A cart's steel deck, 1.9 thick, has an opening 170 x 130 with a loose lid of the same sheet lying flush in it, with 0.5 of play all round. Ribs under the lid's two long edges carry its load, and leave 116 free between them.

Measure from one short edge of the opening. At 13 an M3 countersunk screw comes down through the lid and needs a thread that belongs to the deck. At the other short edge, 170 away, the lid has to hook under the deck when it is tilted in. The lid may be pulled up with 50 N, and only a small screwdriver or key is to hand. Find something for both places: 400 carts, so 800 places a year. The edges must be safe for fingers.

Both places want a flat piece that bridges the opening's edge from below. Deck and lid are equally thick, so one shape serves both, and the shop cuts 800 alike instead of two kinds.

It is 36 x 30 with 3 mm corners, laser-cut from 1.9 mm DC01, tumbled and coated. At the screw it is welded under the deck by 13 of its length and reaches 23 into the opening. Its 4.2 hole, 26 from the welded end, then lies under the lid's screw and takes a pressed-in M3 nut.

At the other edge it is turned round and welded under the lid, with 7.5 standing out as a tongue, 7 of it under the deck. That still holds by 6.5 when the lid has used up its play. The hole there has no use, and the lid hides it.

At 30 wide it passes easily between the ribs.

The model, in OpenSCAD:

```openscad
// Hatch tab. Under the deck it carries the hatch's nut; under the hatch it is the tongue.

$fn = 96;

SKIN = 1.9;
HATCH_TAB_L = 36;
HATCH_TAB_W = 30;
HATCH_TAB_R = 3;
HATCH_TAB_HOLE = 26;
CLINCH_SHANK = 4.2;  // shank diameter, size 3

module tab() {
    linear_extrude(SKIN)
        difference() {
            translate([HATCH_TAB_L / 2, 0])
                offset(r = HATCH_TAB_R)
                    square([HATCH_TAB_L - 2 * HATCH_TAB_R, HATCH_TAB_W - 2 * HATCH_TAB_R], center = true);
            translate([HATCH_TAB_HOLE, 0])
                circle(d = CLINCH_SHANK);
        }
}

tab();
```
